The drone's vision processor gives off 6 W and its radio 4 W, and one heat sink in the nose must take both. We need 20,000 a year.

Measure from the face toward the processor board, at deck level on the centreline. The board (84 x 62 mm) stands upright behind that face, with M2.5 screws at x = ±36, 35 and 69 mm up. Its chip, 23 x 23 x 2.4 mm, faces the sink at 52 mm up, through a 1.25 mm pad to be squeezed by a fifth. The 40 mm fan sits 19 mm ahead of the face, centred 40 mm up, on two M2.5 screws at opposite corners, 16 mm off centre each way. The radio's soft pad, 22 mm wide, comes up through the deck from 1 to 14 mm ahead of the face. Two M3 screws rise from the deck at x = ±29, 4.5 mm ahead.

Everything that this sink carries can be drawn in one section, so it is a 6063-T6 extrusion, sawn to 78 mm and then drilled and tapped.

Behind the 2.6 mm base, two rails stand 3.4 mm proud and carry the board. The chip takes 2.4 mm of that, which leaves 1 mm for the pad: a fifth less than its free thickness.

In front, two thick ribs at x = ±16 reach 19 mm and take the fan's screws. The 1.3 mm fins end 5 mm short of the fan, so air can spread before it enters them. Five fins stand close together in the middle, 4.7 mm apart, because their sawn lower ends rest on the radio's pad. Two more stand further out. On this side about 0.025 m² meets the air; at 25 W/m²K, 10 W warms it by 16 K. Two solid feet in the same section take the deck screws.

The part in CadQuery (millimetres):

```python
"""Heat sink."""

import cadquery as cq

SINK_H = 78
SINK_GAP = 3.4
SINK_FOOT = (29, -4.5)
FIN_H = 19
VISION_Z = 52
VISION_HOLES = [(x, y) for x in (-36, 36) for y in (-17, 17)]
FAN_HOLE = 16
FAN_Z = 40

SINK_FEET = [(s * SINK_FOOT[0], SINK_FOOT[1]) for s in (-1, 1)]
SINK_RAIL_HOLES = [(x, VISION_Z + z) for x, z in VISION_HOLES]
SINK_FAN_HOLES = [(s * FAN_HOLE, FAN_Z + s * FAN_HOLE) for s in (-1, 1)]


def bars(w, h, r, places):
    """Upright bars with rounded corners, as tall as the sink."""
    return (
        cq.Workplane("XY")
        .pushPoints(places)
        .box(w, h, SINK_H, centered=(True, True, False))
        .edges("|Z")
        .fillet(r)
    )


def sink_body():
    """Base, fins toward the fan, two rails for the board and two feet."""
    fins = [(x, -FIN_H / 2 + 2) for x in (-22.5, -9.4, -4.7, 0, 4.7, 9.4, 22.5)]
    fan_fins = [(s * FAN_HOLE, -FIN_H / 2 - 0.5) for s in (-1, 1)]
    rails = [(s * VISION_HOLES[-1][0], SINK_GAP / 2 - 0.5) for s in (-1, 1)]
    feet = [(x, y + 0.4) for x, y in SINK_FEET]
    return (
        bars(78, 2.6, 0.5, [(0, -1.3)])
        .union(bars(1.3, FIN_H - 6, 0.6, fins))
        .union(bars(4.4, FIN_H - 1, 0.5, fan_fins))
        .union(bars(5, SINK_GAP + 1, 0.5, rails))
        .union(bars(5.6, 6.4, 1, feet))
    )


foot_holes = cq.Workplane("XY").pushPoints(SINK_FEET).circle(3 / 2).extrude(8)
rail_holes = (
    cq.Workplane("XZ", origin=(0, SINK_GAP, 0))
    .pushPoints(SINK_RAIL_HOLES)
    .circle(2.5 / 2)
    .extrude(SINK_GAP + 3)
)
fan_holes = (
    cq.Workplane("XZ", origin=(0, -FIN_H, 0))
    .pushPoints(SINK_FAN_HOLES)
    .circle(2.5 / 2)
    .extrude(-8)
)

result = sink_body().cut(foot_holes).cut(rail_holes).cut(fan_holes)
```
